We need the plate that closes the underside of a hoist's welded boom, between its two side plates.

- The sides are 82 mm apart.
- Datum: the underside of the boom's floor at its front end. The plate starts there and runs back 655 mm, dropping 24.4 mm, to butt against two ram lugs.
- It forms the lower flange of the box and carries about 70 kN of compression at its rear end.
- A 16 mm lock pin, square to the floor, passes through 290 mm behind the datum. The same pin already fits closely in four other walls.
- A clip is pushed through the pin underneath; keep everything there within 20 mm of the floor's underside.
- It is the last piece to go in. 2,000 a year.

The plate is a compression flange held along both long edges. In 6 mm S355, 82 mm wide, 70,000 / 492 = 142 MPa. At under 14 times its thickness in width, it yields before it buckles.

It is a plain laser-cut rectangle, 82 x 655.5 mm. The slope comes from how it is set in, so it needs no bend.

The pin hole is 19 mm, 3 mm over the pin. The plate lies about 2 degrees off square to the pin and goes in last, after the other holes are fixed. A close hole here would bind the pin without helping to locate it. At the pin the plate's underside is about 17 mm below the floor, which leaves the clip free.

The part in CadQuery (millimetres):

```python
"""Boom belly."""

from math import atan2, cos, degrees, hypot, radians
import cadquery as cq

PLATE = 6
BOOM_GAP = 82
BOOM_L = 1130
BELLY_FROM = 475
BELLY_DROP = 24
EXT = 76.2
EXT_UP = 45
LOCK_AT = 840
BELLY_HOLE = 19
FLOOR_UP = EXT_UP - EXT / 2 - 0.5 - PLATE
BELLY_SLOPE = degrees(atan2(FLOOR_UP + BELLY_DROP, BOOM_L - BELLY_FROM))

result = (
    cq.Workplane("XY")
    .box(BOOM_GAP, hypot(BOOM_L - BELLY_FROM, FLOOR_UP + BELLY_DROP), PLATE, centered=(True, False, False))
    .translate((0, 0, -PLATE))
    .faces(">Z")
    .workplane(origin=(0, 0, 0))
    .pushPoints([(0, (BOOM_L - LOCK_AT) / cos(radians(BELLY_SLOPE)))])
    .hole(BELLY_HOLE)
)
```
